The fingertip of a toy robot hand presses on small objects of up to 30 g. A link turns it as the finger curls. 100 a year, for indoor use.

Datum: X forward from the finger's knuckle axis, Y from the finger's middle, Z up from its underside, finger straight.
- Joint to the segment behind: a 2 mm pin at (X 30.8, Z 4.6), between faces at Y ±3.4. The cheeks round it end at X 35.3. The tip bends 48° down.
- Turning link: 1.8 mm thick, in the middle plane, with an eye of 2.3 mm radius on a 2 mm pin, 6 mm long, at (28.4, 7.6). The segment behind keeps both pins in.
- Stop when straight: a 45° ledge on the line X + Z = 30.4, from X 23.7 to 25.7.
- Under that ledge a 2 mm pin of the segment behind crosses the whole finger at (25.5, 2.2). The tip has to pass it at every angle.
- The finger should end between X 50 and X 60. The next finger is 20.7 mm away.
- Loads on the pad: 3 N when curled, 10 N upward when straight.

Two pins close together have to turn this piece, so its rear is a fork 6.4 mm wide with a 2.2 mm slot for the link. That leaves two prongs of 2.1 mm and 0.2 mm beside each neighbour. The fork's rear is rounded to a radius of 4.6 mm about the joint. The pin that crosses the finger lies 5.8 mm from the joint and has a radius of 1 mm, so the rear passes it with 5.8 − 1 − 4.6 = 0.2 mm to spare through the whole 48°.

The pad starts at X 37.8, clear of the cheeks in front of the joint, and ends at X 52.5. It is 11.4 mm wide and 9.4 mm high, with rounded ends.

When the finger is straight, 10 N at the pad's centre makes 10 × 14.4 = 144 N mm about the joint. A beak at the rear of the fork takes this on the 45° ledge. With a lever of 4.6 mm the ledge carries 31 N, and the link is spared.

The piece is printed in PLA with its underside on the bed. Both pivot holes are drilled 2.05 mm. A half-round rib runs along the back, and the underside has a keyhole slot, which is bridged in printing.

The part in build123d (millimetres):

```python
"""Index tip."""

import cmath
import math
from build123d import *

SIDE_GAP = 0.2  # beside an eye in its fork
LEAD, EYE_LEAD = 0.3, 0.2  # lead-in chamfers where the pins enter; the link's hole has the smaller
RUN_HOLE = 2.05  # drilled; every pin slides in by hand, and lies captive between two closed ends
DRILL_POINT = 0.3  # length of a drill's point over its diameter
PITCH = 20.7
FINGERS = {
    "index": dict(y=PITCH, x=50.7, brow=47.2, tip=52.5, pull=8.8),
    "middle": dict(y=0, x=52.0, brow=48.0, tip=53.7, pull=4.5),
    "little": dict(y=-PITCH, x=48.8, brow=46.2, tip=51.4, pull=1.4),
}
TIP_JOINT = (30.8, 4.6)  # middle to tip segment
CENTRE_FRONT = (28.4, 7.6)  # centre link on the tip segment
CENTRE_T = 1.8
SLOT_Y = CENTRE_T / 2 + SIDE_GAP
RIB_W, RIB_H = 4.6, 1.1
TIP_Y, TIP_TOP, FORK_END, TIP_RIB_BACK = 3.2, 9.4, 31.3, 8
PAD_L, PAD_Y, PAD_HEEL_R, PAD_EDGE = 14.7, 5.7, 3.4, 0.4
KEYHOLE_D, KEYHOLE_BACK, KEYHOLE_W = 5, 7, 1.8
KEYHOLE_H = 6  # the keyhole's depth
TIP_BEAK = (24.4, 6)
BEAK_H = 0.6  # height of a beak's blunt end
ALONG_Y = dict(dir=(0, 1, 0))
LOW = (Align.CENTER, Align.CENTER, Align.MIN)


def side(y):
    """The plane of a side view (X, Z) at y."""
    return Plane.XZ.offset(-y)


def outline(plane, *corners):
    """A closed outline, counter-clockwise through points (u, v) and round circles (u, v, r); a negative r is a hollow."""
    spots = [(complex(*c[:2]), c[2] if len(c) > 2 else 0) for c in corners]
    ahead = spots[1:] + spots[:1]
    normals = [(q - p) / abs(q - p) * cmath.exp(-1j * math.acos((r - s) / abs(q - p))) for (p, r), (q, s) in zip(spots, ahead)]
    uv = lambda c: (c.real, c.imag)
    with BuildSketch(plane) as sketch:
        with BuildLine():
            for (p, r), (q, s), before, n in zip(spots, ahead, normals[-1:] + normals, normals):
                if r:
                    sweep_by = math.copysign(cmath.phase(n / before if r > 0 else before / n) % math.tau, r)
                    ThreePointArc(uv(p + r * before), uv(p + r * before * cmath.exp(0.5j * sweep_by)), uv(p + r * n))
                Line(uv(p + r * n), uv(q + s * n))
        make_face()
    return sketch.sketch


def block(x, y, z):
    """A box between the pairs x, y and z."""
    return Solid.make_box(*(abs(b - a) for a, b in (x, y, z)), Plane(tuple(min(pair) for pair in (x, y, z))))


def bore(at, y0, y1, d, lead=LEAD, blind=False):
    """A pivot hole along Y, entered at y0 through a lead-in; a blind one ends in the drill's point."""
    r, depth = d / 2, abs(y1 - y0)
    mouth = Plane((at[0], y0, at[1]), x_dir=(0, math.copysign(1, y1 - y0), 0), z_dir=(1, 0, 0))
    with BuildPart() as hole:
        revolve(outline(mouth, (0, 0), (depth + blind * DRILL_POINT * d, 0), (depth, r), *dict.fromkeys([(lead, r), (0, r + lead)])), Axis(mouth.origin, mouth.x_dir))
    return hole.part


def plate(profile, y0, y1, edge, faces=slice(-1, None)):
    """A side profile from y0 to y1, with the rim of its outer face rounded."""
    with BuildPart() as part:
        extrude(outline(side(y0), *profile), y1 - y0, **ALONG_Y)
        fillet([e for f in part.faces().filter_by(Axis.Y).sort_by(Axis.Y)[faces] for e in f.edges()], edge)
    return part.part


def rib(x0, x1, z, width=RIB_W, height=RIB_H):
    """The half-round rib on a segment's back."""
    with BuildPart() as part:
        with BuildSketch(Plane.YZ.offset(x0)):
            with BuildLine():
                ThreePointArc((-width / 2, z), (0, z + height), (width / 2, z))
                Line((width / 2, z), (-width / 2, z))
            make_face()
        extrude(amount=x1 - x0)
    return part.part


def on_slope(beak, x):
    """The point at x on the 45 degree face on which a beak lands."""
    return x, beak[1] + beak[0] - x


f = FINGERS["index"]

end, r = f["tip"], TIP_TOP / 2
heel, ear = end - PAD_L + PAD_HEEL_R, TIP_TOP - CENTRE_FRONT[1]
root = CENTRE_FRONT[0] - ear + 0.2
with BuildPart() as part:
    extrude(outline(side(-TIP_Y), (*TIP_JOINT, TIP_JOINT[1]), (heel + 1, 0), (heel + 1, TIP_TOP), (CENTRE_FRONT[0] - ear, TIP_TOP)), 2 * TIP_Y, **ALONG_Y)
    extrude(outline(side(-TIP_Y), TIP_BEAK, on_slope(TIP_BEAK, root), (root, CENTRE_FRONT[1]), (TIP_BEAK[0], TIP_BEAK[1] + BEAK_H)), 2 * TIP_Y, **ALONG_Y)
    add(plate([(heel, PAD_HEEL_R, PAD_HEEL_R), (end - r, r, r), (heel, TIP_TOP - PAD_HEEL_R, PAD_HEEL_R)], -PAD_Y, PAD_Y, PAD_EDGE, slice(None)))
    add(rib(FORK_END, end - TIP_RIB_BACK, TIP_TOP))
    # fork for the centre link, and the keyhole in the underside
    add(block((0, FORK_END), (-SLOT_Y, SLOT_Y), (0, TIP_TOP)), mode=Mode.SUBTRACT)
    add(block((FORK_END, FORK_END + 3), (-SLOT_Y, SLOT_Y), (0, CENTRE_FRONT[1])), mode=Mode.SUBTRACT)
    add(block((FORK_END, end - KEYHOLE_BACK), (-KEYHOLE_W / 2, KEYHOLE_W / 2), (0, KEYHOLE_H)), mode=Mode.SUBTRACT)
    with Locations((end - KEYHOLE_BACK, 0, 0)):
        Cylinder(KEYHOLE_D / 2, KEYHOLE_H, align=LOW, mode=Mode.SUBTRACT)
    with Locations((end - KEYHOLE_BACK, 0, KEYHOLE_H)):
        Cone(KEYHOLE_D / 2, 0.5, KEYHOLE_D / 2 - 0.5, align=LOW, mode=Mode.SUBTRACT)
    add(bore(TIP_JOINT, -TIP_Y, TIP_Y, RUN_HOLE), mode=Mode.SUBTRACT)
    add(bore(CENTRE_FRONT, -TIP_Y, TIP_Y, RUN_HOLE, EYE_LEAD), mode=Mode.SUBTRACT)

result = part.part
```
